A plastic cap closes the elbow joint of an indoor robot arm, and dust must stay out (IP50). Please design the seal under it.

The aluminium housing is a tube, 112 mm outside and 102 mm inside, cut off flat at 15 degrees from square. Its rim is therefore an oval of about 116 × 112 mm outside and 105.6 × 102 mm inside. The cap's edge lies parallel to this rim. Across the narrow way it covers from 107.3 to 114.3 mm.

Four M3 screws pull the cap down onto posts, which fix the gap between rim and cap edge at 1.7 mm. The cap is thin, so the seal must not push hard. Technicians take the cap off for service and the seal should stay on the housing. One per arm, 600 a year.

The gap is fixed and the cap is thin, so the seal has to be soft. I use closed-cell foam 2.5 mm thick. In the 1.7 mm gap it is squeezed by about a third, enough to follow small errors without bowing the cap. An adhesive face keeps it on the housing when the cap comes off.

It is a flat ring of even thickness, so it is die cut from sheet with a cheap blade tool.

The outline is two half circles of 113.6 mm, set 3 mm apart, which follows the oval rim closely and needs only one bend radius in each of the two blades. The strip is 4.5 mm wide. Across the narrow way it reaches from 104.6 to 113.6 mm. It sticks on 3.7 mm of the rim and stands 0.8 mm proud of it on each side, so that it also backs the cap's wider edge.

CAD program (CadQuery, mm):

```python
"""Elbow cap gasket."""

from math import cos, radians
import cadquery as cq

GASKET = 2.5
GASKET_WIDTH = 4.5
GASKET_PROUD = 0.8

barrel = 112
slant = 15


def gasket_sketch(barrel, slant):
    """Two half circles a little apart follow the slanted rim."""
    across = barrel + 2 * GASKET_PROUD
    stretch = round(barrel / cos(radians(slant)) - barrel) - 1
    inside = across - 2 * GASKET_WIDTH
    return cq.Workplane("XY").slot2D(stretch + across, across).slot2D(stretch + inside, inside)


result = gasket_sketch(barrel, slant).extrude(GASKET)
```
